- Joins two aluminium hull tubes, 175 mm outside, of an underwater vehicle: for good to one, so that it opens at the other. 24 a year.
- Datum: the seam between the tubes, and the hull's axis.
- Permanent side: bore 169, 30 deep, with a slot at the keel for a 3 mm pin, 3 from the seam.
- Opening side: bore 167.8 for the first 24 mm, then 166 from 27 to 48 mm. Twelve M4 screws come in radially, 20 from the seam and 30° apart, the first 15° from the top.
- On the end face, 46 from the seam on the opening side: M4 at 74.5 either side, 8 below and 14 above the axis, for a tray; M3 at 15 either side, 73 above, for a connector; M5 studs at 37 either side, 65 below.
- A battery 137 across passes through.
- Sea outside, tested at 15 bar; dry inside. The tubes' end faces carry the axial load.

The sea reaches the seam and the radial screws, so the seal must lie beyond them and their threads must be blind. I turn the ring from thick 6061 tube and drill it.

The spigot has two diameters. The first, 167.72, takes the screws. The second, 165.92, carries two O-rings of 3.5 mm cord in grooves 4.8 wide. The rings are thus small enough to pass the edges of the tube's screw holes uncut. A 15° lead-in at the spigot's end eases them on to it, and the spigot into the bore.

The inside is 140, which clears the battery by 1.5 all round. That leaves a wall of nearly 14 mm at the screws, where each drilled hole ends 2.8 short of the bore. It also gives the end face room for the tray, connector and stud threads.

The other side is a 30 mm sleeve, 0.05 smaller in radius than its tube to leave room for epoxy. A pin hole at the keel clocks the ring, so that the threads in its face stand level.

CAD program (CadQuery, mm):

```python
"""Joint ring."""

import math

import cadquery as cq

RING_SCREWS = 12
RING_FIRST = 15
SCREW_SET = 20
SEAL_R = 83
BOND_R = 84.5
RING_BORE_R = 70
LINER_R = 77.5
SPIGOT_L, BOND_L, SPIGOT_GROOVES, PILOT = 46, 30, (28, 36), 0.9  # spigots 166 H8/f7
KEY_SET = 3
KEY_HOLE_L = 4.5
SLIDE = 0.04
BOND_GAP = 0.05
GROOVES = {3.53: (4.8, 2.75), 2.5: (3.3, 1.95), 2: (2.7, 1.55), 1.5: (2.1, 1.15)}  # cord: width and depth, after ISO 3601-2
PITCH = {3: 0.5, 4: 0.7, 5: 0.8, 8: 1.25}
TAPS = {"spigot": (4, 9.7), "lug": (4, 8.3), "housing": (4, 7.4), "boss": (4, 7.5), "seat": (3, 7), "foot": (3, 7), "rod": (3, 8), "cone": (3, 9), "motor": (3, 7),
        "fin": (3, 9.2), "servo": (4, 6.6), "post": (4, 9.5), "weight": (5, 10)}  # size and depth of the blind threads
PIN_HOLE_D = 2.97
LUG_Z = 3
LUG_SCREW_Y = 74.5
LUG_SCREW_PITCH = 22
BALLAST_STUD = (37, -65)
LINK_SCREW_Y = 15
CROWN_LINK = {"width": 44, "from": 55, "to": 78, "nose": 20, "nose z": 62, "screw z": 73, "pins": (-16.5, 16.5)}


def radial(x, angle, r=0):
    """A place on the hull, with z pointing out and x forward."""
    y, z = -math.sin(math.radians(angle)), math.cos(math.radians(angle))
    return cq.Workplane(cq.Plane(origin=(x, r * y, r * z), xDir=(1, 0, 0), normal=(0, y, z)))


def ring_of(x, r, count=RING_SCREWS, first=RING_FIRST):
    return [radial(x, first + k * 360 / count, r) for k in range(count)]


def corners(length, width):
    return [(a * length / 2, b * width / 2) for a in (-1, 1) for b in (-1, 1)]


def turned(points):
    """A piece turned about the x axis from its half section through (along, radius)."""
    return cq.Workplane("XY").polyline(points).close().revolve(360, (0, 0, 0), (1, 0, 0))


def groove(start, bore_r, cord):
    """Half section of an O-ring's groove in a spigot."""
    width, depth = GROOVES[cord]
    return [(start, bore_r - depth), (start + width, bore_r - depth), (start + width, bore_r + 1), (start, bore_r + 1)]


def spigot_end(x, r):
    """The 15 degree lead-in at the end of a spigot."""
    return [(x - 3, r), (x, r - 0.8)]


def stepped_spigot(x, r, length, screw_set):
    """A spigot from its shoulder on: a pilot that takes the radial screws, then a smaller land for the O-rings."""
    step = x + screw_set + 3.5
    pilot_r = r + PILOT - SLIDE
    return [(x, pilot_r), (step - 0.4, pilot_r), (step, pilot_r - 0.4), (step, r - SLIDE), *spigot_end(x + length, r - SLIDE)]


def tapped(body, place, points, size, depth):
    """A blind thread, drilled two pitches deeper."""
    return body.copyWorkplane(place).pushPoints(points).cboreHole(size - PITCH[size], size, depth, depth + 2 * PITCH[size])


SPIGOT_HOLES = ring_of(SCREW_SET, SEAL_R + PILOT - SLIDE)
LUG_HOLES = [(y, LUG_Z + z) for y, z in corners(2 * LUG_SCREW_Y, LUG_SCREW_PITCH)]
LINK_HOLES = [(side * LINK_SCREW_Y, CROWN_LINK["screw z"]) for side in (-1, 1)]
KEY_HOLE = radial(-KEY_SET, 180, BOND_R - BOND_GAP)
BALLAST_HOLES = [(side * BALLAST_STUD[0], BALLAST_STUD[1]) for side in (-1, 1)]

bond_r = BOND_R - BOND_GAP
ring = turned([
    (-BOND_L, LINER_R), (-BOND_L, bond_r - 0.8), (-BOND_L + 0.8, bond_r), (0, bond_r),
    *stepped_spigot(0, SEAL_R, SPIGOT_L, SCREW_SET),
    (SPIGOT_L, RING_BORE_R + 0.5), (SPIGOT_L - 0.5, RING_BORE_R),
    (10, RING_BORE_R), (10 - (LINER_R - RING_BORE_R), LINER_R),
])
for x in SPIGOT_GROOVES:
    ring = ring.cut(turned(groove(x, SEAL_R, 3.53)))

for place in SPIGOT_HOLES:
    ring = tapped(ring, place, [(0, 0)], *TAPS["spigot"])

face = cq.Workplane("YZ", origin=(SPIGOT_L, 0, 0))
ring = tapped(ring, face, LUG_HOLES, *TAPS["lug"])
ring = tapped(ring, face, LINK_HOLES, *TAPS["seat"])
ring = tapped(ring, face, BALLAST_HOLES, *TAPS["weight"])

ring = ring.copyWorkplane(KEY_HOLE).pushPoints([(0, 0)]).hole(PIN_HOLE_D, KEY_HOLE_L)

result = ring
```
